- Closes the underside of a cable cover on a robot's forearm, where the cover reaches out over the tilting wrist. Datum: the tilt axis.
- The cover's rim is round the axis at 34 mm radius and widens to 84 mm at 107 mm behind it.
- The forearm offers a seat 3 mm deep, from 107 to 135.3 mm behind the axis.
- Threads in that seat: two M4 at 124 mm back and 34 mm to either side, shared with the cover, and one M4 for a cable tie at 117 mm back and 10 mm to one side.
- A 55 mm cable bush turns ±140° through the plate, with a rubber lip seal on it that runs on the plate out to 32 mm radius.
- Spatter and dust below, moving cables above.

The plate fills the forearm's seat and ends up flush, so the cable cover lands on one level all round. That sets 3 mm. In 5052 sheet it is light and won't rust under the seal; it is laser-cut and painted.

Its outline follows the cover's rim and stops square at 135 mm, 0.3 mm short of the seat's end. The hole for the bush is 57 mm, which leaves 1 mm of air round the turning neck. The ring outside it is 5.5 mm wide, from 28.5 to 34 mm radius, and so holds the seal's track out to 32 mm.

Three 4.5 mm holes match the threads. The cover's own two screws clamp the plate, and the tie's screw helps, so it needs no fasteners of its own.

CAD program (FreeCAD, mm):

```python
"""Cover plate. Closes the cable cover toward the wrist; the bush's lip seal runs on it.

x runs forward along the forearm, and the tilt axis is at x = 660, y = 0.
z = 0 is the face toward the cover, z = 3 the face toward the seat and the lip seal.
"""

import math
import FreeCAD as App
import Part
from FreeCAD import Vector

FOREARM = 660
CLEAR = {3: 3.4, 4: 4.5, 5: 5.5, 6: 6.6, 8: 9, 12: 14, 16: 18}
SHEET_T = 3
TIE_BAR_X = 440
FORK_X = 553
FOREARM_END = 702
BUSH_NECK = 55
COVER_PLATE_X = 525
CABLE_COVER_X = 378


def corners(width, height, centre=(0, 0)):
    return [(centre[0] + i * width / 2, centre[1] + j * height / 2) for i, j in ((1, 1), (-1, 1), (-1, -1), (1, -1))]


def belt(discs):
    """The outline round discs (u, v, radius), anticlockwise."""
    discs = [(Vector(u, v, 0), r) for u, v, r in discs]
    following = discs[1:] + discs[:1]
    normals = []
    for (a, ra), (b, rb) in zip(discs, following):
        turn = App.Rotation(Vector(0, 0, 1), -math.degrees(math.acos((ra - rb) / (b - a).Length)))
        normals.append(turn.multVec((b - a).normalize()))
    edges = []
    for (a, ra), (b, rb), normal, next_normal in zip(discs, following, normals, normals[1:] + normals[:1]):
        start, end = a + normal * ra, b + normal * rb
        middle = b + (normal + next_normal).normalize() * rb
        edges.append(Part.LineSegment(start, end).toShape())
        edges.append(Part.Arc(end, middle, b + next_normal * rb).toShape())
    return Part.Face(Part.Wire(edges))


def through(diameter, points, z0, z1):
    return [Part.makeCylinder(diameter / 2, z1 - z0 + 2, Vector(x, y, z0 - 1)) for x, y in points]


J5_AT = (FOREARM, 0)
CABLE_COVER_THREADS = corners(132, 68, (470, 0))
FOREARM_TIE_THREADS = [(FORK_X - 10, -10), (TIE_BAR_X, -10)]
CABLE_COVER_PLAN = [(CABLE_COVER_X + 12, -30, 12), (FORK_X, -12, 30), (FOREARM, 0, 34), (FORK_X, 12, 30), (CABLE_COVER_X + 12, 30, 12)]

plate = belt(CABLE_COVER_PLAN).extrude(Vector(0, 0, SHEET_T))
plate = plate.common(Part.makeBox(FOREARM_END + 10 - COVER_PLATE_X, 120, SHEET_T, Vector(COVER_PLATE_X, -60, 0)))
plate = plate.cut(through(BUSH_NECK + 2, [J5_AT], 0, SHEET_T))
plate = plate.cut(through(CLEAR[4], [p for p in CABLE_COVER_THREADS + FOREARM_TIE_THREADS if p[0] > COVER_PLATE_X], 0, SHEET_T))

result = plate
Part.show(result)
```
